A toy truck steers each axle with a toothed bar that slides sideways, 5.7 mm each way. Datum: the bar's middle, with its length along x.

An 8-tooth pinion, module 1 and 20°, with teeth 3.8 mm wide, lies across the bar at x = +12 mm, with its axis 8 mm above the datum. The bar slides between upright guides 8.2 mm apart. Under each end hang thin beams, on upright pins at 28 and 36 mm from the middle. The pins need 5.1 mm holes through 7.8 mm, counterbored 6.2 by 0.8 mm at both ends. The beams' top face lies 4.1 mm below the datum. Two fixed pins cross above the bar 20 mm from the middle, no lower than 5.0 mm above the datum.

The slip clutch limits the thrust to 25 N. Dry, indoors, two a year.

The pinion's pitch radius is 4 mm, so the teeth's pitch line lies 4 mm above the middle. The tips reach 4.85 mm, just under the crossing pins, which keep the bar from lifting. The tooth row is set off by 0.57 mm, so that a gap lies in line with the pinion's axis, and takes a tooth of it, when the wheels point straight ahead.

The pinion's tips reach x = 12 + 5.7 + 4.85 = 22.6 mm at full travel. I therefore lower the bar over its middle 48 mm, and the raised ends stay clear by 1.4 mm at least. Fourteen teeth fill that length. They are 7.8 mm wide and 2.3 mm thick at the root. The pinion bears on only 3.8 mm of that width; if no more than this carries the load, 25 N at a tip, 2.0 mm above the root, gives about 15 MPa, a third of PA12's strength.

The ends keep the full 7.8 mm for two pin holes each. Overall it is 79.8 mm long, with 0.2 mm of play at each guide. It is printed in PA12 on its side, so that each layer holds the whole tooth form.

CAD program (FreeCAD, mm):

```python
"""Rack. Along X, teeth up, with a gap under the pinion; each end is a beam's thickness and has two pin holes."""

import math
import FreeCAD as App
import Part
from FreeCAD import Vector

P = 8  # stud and hole pitch
GAP = 0.1  # every element stays this far inside its grid cell
HOLE_D = 5.1  # the system's pin hole is 4.9, but a sintered axle needs 0.3 of play in it
SINK_D = 6.2
SINK = 0.8
BEAM_T = 7.8
MODULE, PRESSURE, ADDENDUM, DEDENDUM, BACKLASH = 1, 20, 0.85, 1, 0.24
ROOT_ROOM = 0.15  # further depth between the teeth, on all gears whose hub leaves room for it
RACK_TEETH = 14
PINION_Y = 1.5 * P


def axle_l(length):
    return length * P - 2 * GAP


def slot(length, width, height):
    """A round-ended bar along X, centred on the origin."""
    r = width / 2
    x = length / 2 - r
    edges = [
        Part.LineSegment(Vector(-x, -r, -height / 2), Vector(x, -r, -height / 2)),
        Part.Arc(Vector(x, -r, -height / 2), Vector(x + r, 0, -height / 2), Vector(x, r, -height / 2)),
        Part.LineSegment(Vector(x, r, -height / 2), Vector(-x, r, -height / 2)),
        Part.Arc(Vector(-x, r, -height / 2), Vector(-x - r, 0, -height / 2), Vector(-x, -r, -height / 2)),
    ]
    wire = Part.Wire([e.toShape() for e in edges])
    return Part.Face(wire).extrude(Vector(0, 0, height))


def pin_hole(length=BEAM_T, d=HOLE_D):
    """Technic pin hole along Z, counterbored at both ends."""
    bore = Part.makeCylinder(d / 2, length, Vector(0, 0, -length / 2))
    top = Part.makeCylinder(SINK_D / 2, SINK + GAP, Vector(0, 0, length / 2 - SINK))
    bottom = Part.makeCylinder(SINK_D / 2, SINK + GAP, Vector(0, 0, -length / 2 - GAP))
    return bore.multiFuse([top, bottom])


pitch, line = math.pi * MODULE, P / 2
root, middle = line - DEDENDUM - ROOT_ROOM, PINION_Y - round(PINION_Y / pitch) * pitch
wide = lambda z: (pitch - BACKLASH) / 4 - (z - line) * math.tan(math.radians(PRESSURE))
flank = [(wide(z), z) for z in (root - GAP, line + ADDENDUM)]

part = slot(axle_l(10), BEAM_T, BEAM_T)
part = part.cut(Part.makeBox(6 * P, P, P, Vector(-3 * P, -P / 2, root)))

outline = flank + [(-x, z) for x, z in reversed(flank)]
points = [Vector(x, -BEAM_T / 2, z) for x, z in outline]
tooth = Part.Face(Part.makePolygon(points + points[:1])).extrude(Vector(0, BEAM_T, 0))
teeth = [
    tooth.translated(Vector(middle + (i - (RACK_TEETH - 1) / 2) * pitch, 0, 0))
    for i in range(RACK_TEETH)
]
part = part.multiFuse(teeth).removeSplitter()

for x in (-4.5 * P, -3.5 * P, 3.5 * P, 4.5 * P):
    part = part.cut(pin_hole().translated(Vector(x, 0, 0)))

result = part
Part.show(result)
```
